A traction motor's angle sensor sits on the flat top of the motor and needs a cover against dust and knocks, 500 a year. Around the motor's axis stands a 48 mm round circuit board whose screw heads reach 14.6 mm above the top; four M3 threads lie at 19 and 32 mm from the two centre lines, each a quarter turn from the last, and sunk screws further out limit the cover to a 90 mm square. The sensor's cable leaves to the rear through an M12 x 1.5 gland with a 16.5 mm nut, and fitters must be able to get the cover off again after years in a dusty hall.

At 500 a year a die for casting doesn't pay, so the cap is milled from 6061 plate, tumbled and anodised. It is 73 mm square. A round room of 62 mm, 15.5 mm deep, clears the board's screws by 0.9 mm and leaves solid metal beside the notched corners for the four M3 screws. The roof is 2.5 mm thick, less a shallow round recess on top.

The gland's thread is centred 9 mm up, so its 16.5 mm nut just clears the motor's top. The wall there is 5.5 mm thick. The M3 heads' seats lie 4 mm below the top, in pockets that are open to the side. A notch 5 mm wide at the front edge takes a screwdriver to lever the cap off.

The part in CadQuery (millimetres):

```python
"""Encoder cap."""

import cadquery as cq

CLEAR = {3: 3.4, 5: 5.5, 6: 6.6, 8: 9, 10: 11}


def pinwheel(x, y):
    return [(x, y), (-y, x), (-x, -y), (y, -x)]


CAP_W, CAP_H, CAP_NOTCH, CAP_NOTCH_R, CAP_DISC, CAP_ROOM, CAP_ROOM_H = 73, 18, 25, 5, 46, 62, 15.5
CAP_HOLES, CAP_SINK, CAP_RECESS, CAP_EDGE = pinwheel(19, -32), 4, 8, 2
STRIP_W, STRIP_DEPTH, STRIP_R = 10, 0.8, 3  # a sunk strip runs down from each screw of a cap
PRY_X, PRY_W, PRY_H, PRY_DEPTH = -19, 5, 1.5, 3  # notch to lever a cap off
SIGNAL_GLAND = 12
SIGNAL_GLAND_Z = 9


def notched_square(width, notch, radius, edge, height):
    """The cap's outline: a square with a rounded notch at each corner; the screws stand beside the notches."""
    arm = cq.Workplane("XY").rect(width, 2 * notch).extrude(height).edges("|Z").fillet(edge)
    inner = cq.selectors.BoxSelector((-notch - 1, -notch - 1, 0), (notch + 1, notch + 1, height))
    return (
        arm.union(arm.rotate((0, 0, 0), (0, 0, 1), 90))
        .edges("|Z")
        .edges(inner)
        .fillet(radius)
    )


def cap_shell(width, height, edge, holes, sink, recess):
    """An encoder cap's outside, with a recess from the side for each screw's head, and a sunk strip below it."""
    cap = notched_square(width, CAP_NOTCH, CAP_NOTCH_R, 3, height).faces(">Z").edges().fillet(edge)
    x, y = holes[0]
    strip = (
        cq.Workplane("XY")
        .center(x, STRIP_DEPTH - STRIP_R - width / 2)
        .slot2D(STRIP_W, 2 * STRIP_R)
        .extrude(height)
    )
    head = (
        cq.Workplane("XY", origin=(0, 0, height - sink))
        .center(x, y - recess / 2)
        .slot2D(2 * recess, recess, 90)
        .extrude(sink)
    )
    for angle in (0, 90, 180, 270):
        cap = cap.cut(strip.rotate((0, 0, 0), (0, 0, 1), angle))
        cap = cap.cut(head.rotate((0, 0, 0), (0, 0, 1), angle))
    return cap.cut(cq.Workplane("XY").pushPoints(holes).circle(CLEAR[3] / 2).extrude(height))


def pry_notch(x, width):
    """In the front of a cap or case of that width, up from z = 0."""
    return cq.Workplane("XY").center(x, -width / 2).slot2D(2 * PRY_DEPTH, PRY_W, 90).extrude(PRY_H)


room = cq.Workplane("XY").circle(CAP_ROOM / 2).extrude(CAP_ROOM_H)
disc = cq.Workplane("XY", origin=(0, 0, CAP_H - 0.5)).circle(CAP_DISC / 2).extrude(0.5)
gland = (
    cq.Workplane("XZ", origin=(0, CAP_W / 2, SIGNAL_GLAND_Z))
    .circle(SIGNAL_GLAND / 2)
    .extrude(CAP_W / 4)
)

result = (
    cap_shell(CAP_W, CAP_H, CAP_EDGE, CAP_HOLES, CAP_SINK, CAP_RECESS)
    .cut(room)
    .cut(disc)
    .cut(pry_notch(PRY_X, CAP_W))
    .cut(gland)
)
```
